Datum: middle of the underside; x along, y across, z up; mm.
- Job: frame of a magnetic bench rack, holding sixteen 1.5 mL tubes with their outer sides in view. 600 a year.
- Tubes: 10.8 diameter under a 13 rim, hanging upright from z 45.5 at x ±7.15, ±21.45, ±35.75, ±50.05 and y ±11.1. Tips reach 39.4 lower.
- Magnets: eight brittle discs, 12.7 diameter × 7.9, at the same x, centred on y 0, z 19.5, axes along y. They enter from one side; both faces stay bare, and their field must not be diverted.
- Pads: four, 15 (x) × 20 × 1.5, corners R4, at x ±50.55, y ±18.25, undersides at z −0.5.
- Load: 50 N on any cap, 6.5 off the tube's axis and 3.2 above its seat, leaning 10°.
- Limits: 135 × 70 in plan, 230 g.
- Meets water and 70% ethanol.

Tubes on both sides of a line of magnets suggest an I-section: flange for the rims, wall for the discs, base for the pads. Aluminium 6063-T6 leaves the field alone and extrudes to this shape, so the channels come to size; the other faces and the magnet seats are milled. Anodising protects it from wiping.

The 11.1 holes pass the tube, and their 12.1 lead-in still stops the rim. A 5 base leaves 1.1 under the longest tip.

The wall is 6.4 thick, so each disc stands 0.75 proud on both sides. Seats of 12.85 go right through and leave room for epoxy, since a brittle disc can't be pressed in. Only 1.45 of metal remains between seats; if two such strips carry the whole load, they see about 67 MPa, against a yield of about 170.

The base is 59.5 wide to hold the pads, in recesses 1 deep with 0.2 of play all round. The flange is trimmed to R9.5 lobes, with R3.5 hollows for a 6 cutter.

The model, in CadQuery:

```python
"""Body."""

import math
import cadquery as cq

PLACES = 8  # in each of the two rows
PITCH = 14.3
ROW_Y = 11.1
HOLE_D = 11.1  # standard 1.5 mL tube: 10.8 under a rim of 13, 39 to 40.6 long
LEAD_IN = 0.5
EXIT_BREAK = 0.3  # under the flange
PLACE_X = [(i - (PLACES - 1) / 2) * PITCH for i in range(PLACES)]
LOBE_R = 9.5
HOLLOW_R = 3.5
FLANGE_T = 6.4
TOP_ROUND = 1.5
LENGTH = (PLACES - 1) * PITCH + 2 * LOBE_R
HEIGHT = 45.5  # the tip of the longest standard tube hangs 1.1 clear of the base
WALL_T = 6.4
ROOT_R = 2.0
BASE_W = 59.5
BASE_T = 5.0
EDGE_T = 2.0
BEVEL_ANGLE = 20  # the same at the rear
BEVEL_Y = BASE_W / 2 - (BASE_T - EDGE_T) / math.tan(math.radians(BEVEL_ANGLE))
CORNER_R = 3.0
EDGE_BREAK = 0.4
MAGNET_D = 12.7
MAGNET_Z = 19.5
SEAT_D = MAGNET_D + 0.15  # room for epoxy after anodising, with the largest disc
SEAT_BREAK = 0.2
FOOT_W = 15.0
FOOT_L = 20.0
FOOT_R = 4.0
FOOT_INSET = 1.5  # from the edges of the base
RECESS_PLAY, RECESS_DEPTH = 0.2, 1.0
RECESS_W, RECESS_L, RECESS_R = FOOT_W + 2 * RECESS_PLAY, FOOT_L + 2 * RECESS_PLAY, FOOT_R + RECESS_PLAY
FOOT_X, FOOT_Y = (LENGTH - FOOT_W) / 2 - FOOT_INSET, (BASE_W - FOOT_L) / 2 - FOOT_INSET
FOOT_PLACES = [(x, y) for x in (-FOOT_X, FOOT_X) for y in (-FOOT_Y, FOOT_Y)]

# I-section with a bevelled base
half = [(BASE_W / 2, 0), (BASE_W / 2, EDGE_T), (BEVEL_Y, BASE_T), (WALL_T / 2, BASE_T),
        (WALL_T / 2, HEIGHT - FLANGE_T), (BASE_W / 2, HEIGHT - FLANGE_T), (BASE_W / 2, HEIGHT)]
body = (
    cq.Workplane("YZ")
    .polyline(half + [(-y, z) for y, z in reversed(half)])
    .close()
    .extrude(LENGTH / 2, both=True)
)
body = body.edges("|X").filter(lambda e: abs(e.Center().y) < WALL_T).fillet(ROOT_R)
body = body.edges("|Z").edges("<Z").fillet(CORNER_R)

# Flange trimmed to one lobe round each hole, with blended hollows and a rounded upper edge
hollow_y = ROW_Y + math.sqrt((LOBE_R + HOLLOW_R) ** 2 - (PITCH / 2) ** 2)
blend = LOBE_R / (LOBE_R + HOLLOW_R)
blend_x = blend * PITCH / 2  # where lobe and hollow meet, from the centre of the lobe
blend_y = ROW_Y + blend * (hollow_y - ROW_Y)

trim = (
    cq.Workplane("XY", origin=(0, 0, HEIGHT))
    .rect(2 * LENGTH, 2 * BASE_W)
    .moveTo(-LENGTH / 2, -ROW_Y)
)
for side in (1, -1):
    trim = trim.lineTo(-side * LENGTH / 2, side * ROW_Y)
    for i, x in enumerate(PLACE_X):
        if i > 0:
            trim = trim.threePointArc(
                (side * (x - PITCH / 2), side * (hollow_y - HOLLOW_R)),
                (side * (x - blend_x), side * blend_y),
            )
        end_x, end_y = (x + blend_x, blend_y) if i < PLACES - 1 else (LENGTH / 2, ROW_Y)
        trim = trim.threePointArc((side * x, side * (ROW_Y + LOBE_R)), (side * end_x, side * end_y))
body = body.cut(trim.close().extrude(-FLANGE_T))
body = body.faces(">Z").edges().fillet(TOP_ROUND)

# Broken edges round the underside and round both channels
rims = body.edges("not(|X or |Z)").filter(lambda e: e.Center().z < HEIGHT - FLANGE_T / 2)
sides = body.edges("|X").filter(lambda e: abs(e.Center().y) > BASE_W / 2 - EDGE_BREAK)
wall_ends = body.edges("|Z").filter(lambda e: abs(e.Center().y) < WALL_T)
body = body.newObject(rims.vals() + sides.vals() + wall_ends.vals()).chamfer(EDGE_BREAK)

# Tube holes with a lead-in and a broken lower edge
body = (
    body.faces(">Z")
    .workplane(origin=(0, 0, HEIGHT))
    .rarray(PITCH, 2 * ROW_Y, PLACES, 2)
    .cskHole(HOLE_D, HOLE_D + 2 * LEAD_IN, 90, depth=FLANGE_T)
)
body = (
    body.edges("%CIRCLE")
    .filter(lambda e: abs(e.radius() - HOLE_D / 2) < 1e-3 and e.Center().z < HEIGHT - FLANGE_T / 2)
    .chamfer(EXIT_BREAK)
)

# Magnet seats through the wall
seats = (
    cq.Workplane("XZ")
    .pushPoints([(x, MAGNET_Z) for x in PLACE_X])
    .circle(SEAT_D / 2)
    .extrude(WALL_T, both=True)
)
body = body.cut(seats)
body = body.edges("%CIRCLE").filter(lambda e: abs(e.radius() - SEAT_D / 2) < 1e-3).chamfer(SEAT_BREAK)

# Recesses for the feet
recesses = (
    cq.Workplane("XY")
    .pushPoints(FOOT_PLACES)
    .rect(RECESS_W, RECESS_L)
    .extrude(RECESS_DEPTH)
    .edges("|Z")
    .fillet(RECESS_R)
)
body = body.cut(recesses)

result = body
```
